Two valve motors stand behind the cylinder of a prosthetic knee's damper and need protection from drips, cloth and fingers. Heights count from the damper's lower pivot, and distances from the cylinder's axis. The cylinder is 30 mm across and ends at 95 mm. The motors are 10 mm across, stand from 52 to 80 mm high, and have their centres 18.5 mm behind and 9 mm to each side; their leads leave over the top and run down beside the cylinder. The block under them ends at 52 mm. A rib behind the cylinder, 7.6 mm wide, has a flat 27.5 mm back, with M2.5 threads at 55.5 and 61 mm. The flat ends at 64 mm; above it the rib reaches 22.6 mm back up to 84.8 mm, and 20.6 mm back up to its top at 88.5 mm. The frame's walls are 29 mm to each side. The damper swings through 13 degrees at every deep bend. We need 1,500 a year.

Nothing here carries load, so a 1.3 mm shell in PC-ABS is enough. It is moulded, drawn front to back, with draft on its sides.

The shell is about 39 mm wide, which leaves room beside the motors for their leads and stays well inside the frame. It reaches 5 mm ahead of the cylinder's axis, and its top wall, level with the cylinder's end, fits round the barrel with 0.2 mm of gap. Its rear lies 28.8 mm back, so the wall rests on the rib's flat, where two M2.5 screws hold it through 2.8 mm holes.

The lower rim starts 0.6 mm above the block and rises 4 degrees toward the front. The flanks of the notch for the cylinder lean by the same angle. The mould's halves can then shut on a slope there, where upright faces would scrape. Inside corners are rounded with half the wall, so they fill well and don't start cracks.

The part in CadQuery (millimetres):

```python
"""Hydraulic cover."""

import math
import cadquery as cq

SHUT_OFF = 4                        # open rims and notches of mouldings lean this much, so that the mould's halves shut on a slope
BLOCK_D = 30
BLOCK_TOP = 95
SHELL_HALF, SHELL_FRONT, SHELL_REAR, SHELL_WALL = 19.5, 5, -28.8, 1.3
SHELL_KNEE, SHELL_TOP_REAR, SHELL_BEVEL, SHELL_SPINE = 64, -18.2, 5.5, (-21.6, 5.5)
SHELL_RIM, SHELL_SCREWS = 52.6, (55.5, 61)
SIDES = (-1, 1)


def polar(radius, angle, centre=(0, 0)):
    return (centre[0] + radius * math.cos(math.radians(angle)), centre[1] + radius * math.sin(math.radians(angle)))


def drafted_block(front, rear, width, low, high, taper):
    """A block whose four flanks draw in from front to rear."""
    height = high - low
    draw = 2 * (front - rear) * math.tan(math.radians(taper))
    return (
        cq.Workplane("YZ", origin=(front, 0, (low + high) / 2))
        .rect(width, height)
        .workplane(offset=rear - front)
        .rect(width - draw, height - draw)
        .loft()
    )


def shell_body(inset):
    """The hydraulic cover, drafted toward the rear; with an inset, the room in it, whose corners are rounded with half the wall."""
    rear, knee, top = SHELL_REAR + inset, SHELL_KNEE, BLOCK_TOP - inset
    low, front = SHELL_RIM - 1 - 2 * inset, SHELL_FRONT + inset
    run, rise = SHELL_TOP_REAR - SHELL_REAR, BLOCK_TOP - SHELL_KNEE
    radius = (run ** 2 + rise ** 2) / (2 * run) - inset
    profile = (
        cq.Workplane("XZ")
        .moveTo(rear, knee - radius)
        .lineTo(rear, knee)
        .threePointArc((rear + radius, knee + radius), (rear + 2 * radius, knee))
        .lineTo(rear + 2 * radius, knee - radius)
        .close()
        .extrude(2 * SHELL_HALF, both=True)
    )
    body = drafted_block(front, rear, 2 * (SHELL_HALF - inset) + 0.5, low, top + 0.25, 0.7).intersect(profile)
    body = (
        body.edges()
        .filter(lambda e: abs(e.Center().y) > SHELL_HALF / 2 and e.BoundingBox().xmax < SHELL_TOP_REAR + 3)
        .chamfer(SHELL_BEVEL - 0.6 * inset)
    )
    spine = drafted_block(
        SHELL_TOP_REAR + 3, SHELL_SPINE[0] + inset, 2 * (SHELL_SPINE[1] - inset), top - 0.1 - rise / 2, top - 0.1, 1
    )
    if inset:
        body = (
            body.edges()
            .filter(lambda e: e.Center().x < front - 1 and e.Center().z > low + 1)
            .filter(lambda e: e.BoundingBox().zmin > top - 1 or e.BoundingBox().zlen > 1)
            .fillet(inset / 2)
        )
        spine = spine.edges("not >X").fillet(inset / 2)
    return body.union(spine)


def shell_notch():
    """Room for the cylinder's top; its flanks open toward the front."""
    r = BLOCK_D / 2 + 0.2
    left, right = (polar(r, side * (90 + SHUT_OFF)) for side in SIDES[::-1])
    return (
        cq.Workplane("XY", origin=(0, 0, BLOCK_TOP))
        .moveTo(*left)
        .threePointArc((-r, 0), right)
        .lineTo(*polar(r, -SHUT_OFF, right))
        .lineTo(*polar(r, SHUT_OFF, left))
        .close()
        .extrude(SHELL_WALL + 0.5, both=True)
    )


def under_shell():
    """All that lies under the cover's lower rim, which rises toward the front"""
    rear = (SHELL_REAR, SHELL_RIM)
    front = polar(2 * BLOCK_D, SHUT_OFF, rear)
    return (
        cq.Workplane("XZ")
        .polyline([(rear[0], 0), (front[0], 0), front, rear])
        .close()
        .extrude(2 * BLOCK_D, both=True)
    )


screw_holes = (
    cq.Workplane("YZ", origin=(SHELL_REAR, 0, 0))
    .pushPoints([(0, z) for z in SHELL_SCREWS])
    .circle(1.4)
    .extrude(SHELL_WALL + 0.5, both=True)
)

cover = (
    shell_body(0)
    .cut(shell_body(SHELL_WALL))
    .cut(shell_notch())
    .cut(under_shell())
    .cut(screw_holes)
)

result = cover
```
